A 12 V battery hangs beneath a tray in a small mobile robot, and the user must be able to drop it out with a screwdriver.

Datum: battery centre in plan; heights down from the tray's underside.
- Battery: 151 x 94 mm in plan, 65 high, 2.2 kg. Foam pads 6 mm thick lie between it and the tray and should be squeezed to 4.
- The tray has M4 threads at x = ±88, y = ±25.
- Terminals are on the rear face, with plugs between x = 44 and 62, 16 and 57 mm down.
- A caster wheel sweeps below, with its top 77.5 mm down. The caster's mounting starts 58 mm behind the centre.
- Room sideways: ±110 mm.
- Jolts of 5 g as the robot crosses door sills; no rattle.
- 200 a year.

At 5 g the battery pulls with 2.2 x 9.81 x 5 = 108 N, or 27 N per screw, so stiffness and easy folding matter more than strength. I cut the cradle from 2.5 mm 5052 and fold it: two full-height ends with ears for the screws, and two low lips front and rear.

Inside, it leaves 1 mm all round the battery. The ends are sized so that tightened ears squeeze the foam to 4 mm, which stops rattle without a strap. The whole cradle is 71.5 mm deep and clears the caster's wheel by 6 mm.

The lips rise 14.5 mm above the floor, enough to stop the battery sliding. They are 56 mm wide, so the rear one ends at x = 28, well short of the terminal plugs. The floor's corners are cut off where the folds meet, and a 100 x 44 mm window lightens it. The ears take plain 4.5 mm holes, so four screws from below free the cradle.

The model, in CadQuery:

```python
"""Battery cradle. Drops out with the battery on four screws. z = 0 is the underside of its floor, z points up, and the tray's underside is at z = 71.5"""

import cadquery as cq

CLEAR = {2: 2.2, 2.5: 2.7, 3: 3.4, 4: 4.5, 5: 5.5}  # clearance holes
BATTERY = (151, 94, 65)
PAD_SQUEEZED = 4
CRADLE_T, CRADLE_R, CRADLE_PLAY, CRADLE_W, CRADLE_LIP, CRADLE_LIP_W, CRADLE_EAR = 2.5, 2.5, 1, 70, 12, 56, 16
CRADLE_SCREW_X = 88
CRADLE_SCREW_PITCH = 50
CRADLE_WINDOW = (100, 44)
CRADLE_END = BATTERY[2] + PAD_SQUEEZED - CRADLE_T - 2 * CRADLE_R
CRADLE_FLOOR = tuple(v + 2 * (CRADLE_PLAY - CRADLE_R) for v in BATTERY[:2])

outer_r = CRADLE_R + CRADLE_T

window = cq.Workplane("XY").rect(*CRADLE_WINDOW).extrude(CRADLE_T).edges("|Z").fillet(6)
floor = (
    cq.Workplane("XY")
    .rect(*CRADLE_FLOOR)
    .extrude(CRADLE_T)
    .edges("|Z")
    .chamfer((CRADLE_FLOOR[1] - CRADLE_W) / 2)
    .cut(window)
)

# side lip: bend and flange in one section
y = CRADLE_FLOOR[1] / 2
lip_top = outer_r + CRADLE_LIP
lip = (
    cq.Workplane("YZ")
    .moveTo(y, 0)
    .radiusArc((y + outer_r, outer_r), -outer_r)
    .lineTo(y + outer_r, lip_top)
    .lineTo(y + CRADLE_R, lip_top)
    .lineTo(y + CRADLE_R, outer_r)
    .radiusArc((y, CRADLE_T), CRADLE_R)
    .close()
    .extrude(CRADLE_LIP_W / 2, both=True)
    .edges("|Y and >Z")
    .fillet(4)
)

# end wall, folded up from the floor and out into the ear
x = CRADLE_FLOOR[0] / 2
ear_x = x + outer_r + CRADLE_R
bend_z = outer_r + CRADLE_END
top = bend_z + outer_r
end = (
    cq.Workplane("XZ")
    .moveTo(x, 0)
    .radiusArc((x + outer_r, outer_r), -outer_r)
    .lineTo(x + outer_r, bend_z)
    .radiusArc((ear_x, top - CRADLE_T), CRADLE_R)
    .lineTo(ear_x + CRADLE_EAR, top - CRADLE_T)
    .lineTo(ear_x + CRADLE_EAR, top)
    .lineTo(ear_x, top)
    .radiusArc((x + CRADLE_R, bend_z), -outer_r)
    .lineTo(x + CRADLE_R, outer_r)
    .radiusArc((x, CRADLE_T), CRADLE_R)
    .close()
    .extrude(CRADLE_W / 2, both=True)
    .edges("|Z and >X")
    .fillet(4)
)

cradle = floor
for turn in (0, 180):
    cradle = cradle.union(lip.rotate((0, 0, 0), (0, 0, 1), turn))
    cradle = cradle.union(end.rotate((0, 0, 0), (0, 0, 1), turn))

screws = (
    cq.Workplane("XY")
    .rarray(2 * CRADLE_SCREW_X, CRADLE_SCREW_PITCH, 2, 2)
    .circle(CLEAR[4] / 2)
    .extrude(top + 1)
)

result = cradle.cut(screws)
```
